A live rod, 3 mm thick with a nose tapering to 1 mm, is pushed blind along the y axis into an ion pump and must find a spring clip behind this part. From the pump's centre, the earthed wall the rod comes through is at y -56. The earthed cells, 19 mm round, stand between z -12 and z 12: the one on the rod's axis ends at y -38, and those on either side of it, centred at x ±16.5, reach y -47.5. Wall and cells all need 3.5 mm of vacuum. The part also joins the upper and lower cathodes, whose 10 mm wide tongues are screwed down (M3) at y -46, on levels z +19 and z -19, with the clip's 0.5 mm sheet under the upper one.

This is the junction of rod, clip and both cathodes, so I make it a small channel from 1.5 mm 304, as wide as the tongues.

Its back stands at y -52.5, exactly 3.5 mm from the wall, and its 11 mm legs end at y -41.5, 3.5 mm short of the middle cell. Seen from above, they come within 2.5 mm of the cells beside it, but they lie at least 5 mm above or below all cells, so the vacuum there is over 5 mm. Outside it runs from z -19 to z 18.5; the missing half millimetre is the clip's thickness, so both tongues lie flat.

A 4 mm hole in the back guides the rod, with 0.5 mm of room all round. Its outer side is countersunk to 6 mm, which catches a nose up to 2.5 mm off centre. Whoever changes the connection from outside can't see the clip, and needs this lead. Each leg has a 4.2 mm hole for an M3 clinch nut, 6.5 mm from the back and so clear of the bend.

The part in FreeCAD (millimetres):

```python
"""Terminal.

The origin is on the rod's axis, in the outer face of the back, at the pump's y -52.5.
x points out to the wall, along the pump's -y; z is the pump's z.
"""

import FreeCAD as App
import Part
from FreeCAD import Vector

SPIGOT_HOLE = 4.2
BRACKET_T = 1.5
BRACKET_LEG = 11
BRACKET_HOLE = 6.5
TERMINAL_W = 10
TERMINAL_HOLE = 4
TERMINAL_CONE = 6
CLIP_T = 0.5
CATHODE_Z = 19.5
SHEET_T = 0.5
FRAME_Z = CATHODE_Z - SHEET_T


def rounded_block(low, high, leg, back, radius, width):
    """Block from x = -leg to x = back, with its two edges along y at the back rounded."""
    block = Part.makeBox(back + leg, width, high - low, Vector(-leg, -width / 2, low))
    edges = [
        e for e in block.Edges
        if abs(e.CenterOfMass.x - back) < 1e-6 and abs(e.CenterOfMass.y) < 1e-6
    ]
    return block.makeFillet(radius, edges)


def channel(low, high, leg, t, width, back_holes, back_d, leg_holes=()):
    """A bent channel with holes through its back at (y, z), and holes for the nuts through both legs at y.

    Its back is on x = 0 and its legs are toward -x, from outside sizes.
    """
    outside = rounded_block(low, high, leg, 0, 2 * t, width)
    inside = rounded_block(low + t, high - t, leg, -t, t, width)
    holes = [
        Part.makeCylinder(back_d / 2, 3 * t, Vector(-2 * t, y, z), Vector(1, 0, 0))
        for y, z in back_holes
    ]
    holes += [
        Part.makeCylinder(SPIGOT_HOLE / 2, high - low + 2 * t, Vector(-BRACKET_HOLE, y, low - t))
        for y in leg_holes
    ]
    return outside.cut(inside).cut(holes)


terminal = channel(
    -FRAME_Z, FRAME_Z - CLIP_T, BRACKET_LEG, BRACKET_T, TERMINAL_W, [(0, 0)], TERMINAL_HOLE, [0]
)

# the coned hole pilots the rod into the clip
cone = Part.makeCone(TERMINAL_CONE / 2, 0, TERMINAL_CONE / 2, Vector(0, 0, 0), Vector(-1, 0, 0))

result = terminal.cut(cone).removeSplitter()
Part.show(result)
```
